- Third floor contact of a two-wheeled indoor robot that slides over smooth acrylic and turns on the spot.
- Datum: the skid's own vertical axis at floor level.
- Hangs from a circuit board whose underside is 7.9 mm up. An M2 screw on the axis comes down through the board and reaches 4.4 mm below it.
- A charging receiver starts 3.5 mm behind the axis. Its field heats metal nearby.
- Soldered tails hang 1 mm below the board, their near faces 4.7 mm ahead of the axis.
- Load: 0.1 N in running, 6 N when someone presses on the robot's nose.
- One per robot, 100 a year.

It slides in every direction and sits beside a charging coil, so it should be slippery and not metal. Acetal does both and turns cleanly from rod.

The floor end is a hemisphere of 3 mm radius, which has no edge to catch whichever way the robot turns. The body is 6 mm across and leaves 0.5 mm to the receiver behind it. Its length is the board's height, 7.9 mm.

The top is tapped M2, 5 mm deep, so the 4.4 mm of screw doesn't bottom. The drilled hole ends about 1.7 mm above the floor, which is the plastic left to wear before it opens. At 6 N the body carries only 6/25 mm² = 0.2 MPa round its tapped hole, so wear matters here and strength doesn't.

The part in CadQuery (millimetres):

```python
"""Skid. A round-ended foot, the third floor contact; its top is tapped M2."""

from math import radians, tan
import cadquery as cq

WHEEL_D = 29
AXLE_Z = WHEEL_D / 2
MOTOR_H = 10
BOARD_T = 1.6
BOARD_TOP = AXLE_Z - MOTOR_H / 2
BOARD_Z = BOARD_TOP - BOARD_T
SCREW_D = 2
SCREW_PITCH = 0.4
SKID_D = 6
SKID_THREAD, SKID_DRILL = 5, 5.7

tap_r = (SCREW_D - SCREW_PITCH) / 2
skid = (
    cq.Workplane("XZ")
    .moveTo(0, BOARD_Z - SKID_DRILL - tap_r / tan(radians(59)))
    .lineTo(tap_r, BOARD_Z - SKID_DRILL)
    .lineTo(tap_r, BOARD_Z - SKID_THREAD)
    .lineTo(SCREW_D / 2, BOARD_Z - SKID_THREAD)
    .lineTo(SCREW_D / 2, BOARD_Z)
    .lineTo(SKID_D / 2, BOARD_Z)
    .lineTo(SKID_D / 2, SKID_D / 2)
    .tangentArcPoint((0, 0), relative=False)
    .close()
    .revolve(360, (0, 0, 0), (0, 1, 0))
)

result = skid
```
